- Holds the end of a brake cord on the swinging tension lever of a label printer. The cord slows the label reel, and it goes slack each time the web lifts the lever.
- The lever is 10 mm thick, with a hole reamed to 5.97 mm. Distances run forward from its front face.
- The cord is 2.5 mm thick and runs to a groove in the reel's hub at 28.5 mm.
- The reel's disc turns past the pin's end at 32 mm.
- The cord pulls sideways with up to 40 N.
- It must not slip off when slack.
- One to a machine, 150 a year.

A slack cord would slide off a plain pin, so it is tied in a neck 3 mm wide and 2 mm deep. That just takes the 2.5 mm cord. The neck is centred at 27 mm rather than in line with the hub's groove, because a head 1.5 mm long must follow it. The pin then ends at 30 mm, 2 mm short of the turning disc.

The body is 8 mm bright bar in 303 stainless. At the lever it steps down to a 6 mm spigot, 10 mm long, which is pressed into the hole, 0.03 mm smaller, until the shoulder seats. The shoulder sets the neck's distance without measuring.

Bending is worst at the spigot's root: 40 N x 27 mm on 21 mm³ gives 51 MPa, well within the steel. The neck, still 4 mm thick, carries the cord right at its place and sees far less.

Spigot and neck are simple lathe cuts, one from each end.

The part in build123d (millimetres):

```python
"""Brake pin. It is pressed into the tension lever (the dancer) up to its shoulder. z runs backward, and the lever's front face lies at z = 24."""

import math
from build123d import *

DANCER_Y = 24
DANCER_T = 10
BRAKE_PIN_D, BRAKE_PIN_TIP, NECK_D, NECK_W, NECK_Y = 8, -6, 4, 3, -3  # the brake cord is tied in the pin's neck, where it stays when it is slack


def outline(corners, plane=Plane.XY):
    """A closed outline through corners (u, v) or (u, v, radius)."""
    turns = []
    for before, corner, after in zip(corners[-1:] + corners, corners, corners[1:] + corners[:1]):
        p, radius = Vector(corner[:2]), corner[2] if len(corner) > 2 else 0
        a, b = (Vector(before[:2]) - p).normalized(), (Vector(after[:2]) - p).normalized()
        half = math.radians(a.get_angle(b)) / 2
        turns.append((p + a * (radius / math.tan(half)), p + (a + b).normalized() * (radius / math.sin(half) - radius), p + b * (radius / math.tan(half))) if radius else (p,))
    with BuildSketch(plane) as sketch:
        with BuildLine():
            for turn, following in zip(turns, turns[1:] + turns[:1]):
                if len(turn) > 1:
                    ThreePointArc(*turn)
                if (turn[-1] - following[0]).length > 1e-4:
                    Line(turn[-1], following[0])
        make_face()
    return sketch.sketch


def turned(profile, mode=Mode.ADD):
    """Revolves a half section of (radius, z) corners about z."""
    return revolve(outline(profile, Plane.XZ), Axis.Z, mode=mode)


def stepped(steps, lead=0.5):
    """The half section of a shaft of (diameter, from, to) steps, with a lead-in at both ends."""
    side = [(d / 2, z) for d, z0, z1 in steps for z in (z0, z1)]
    (r0, z0), (r1, z1) = side[0], side[-1]
    return list(dict.fromkeys([(0, z0), (r0 - lead, z0), (r0, z0 + lead), *side[1:-1], (r1, z1 - lead), (r1 - lead, z1), (0, z1)]))


front, back = NECK_Y - NECK_W / 2, NECK_Y + NECK_W / 2
with BuildPart() as part:
    turned(stepped([(BRAKE_PIN_D, BRAKE_PIN_TIP, front), (NECK_D, front, back), (BRAKE_PIN_D, back, DANCER_Y), (6, DANCER_Y, DANCER_Y + DANCER_T)]))

result = part.part
```
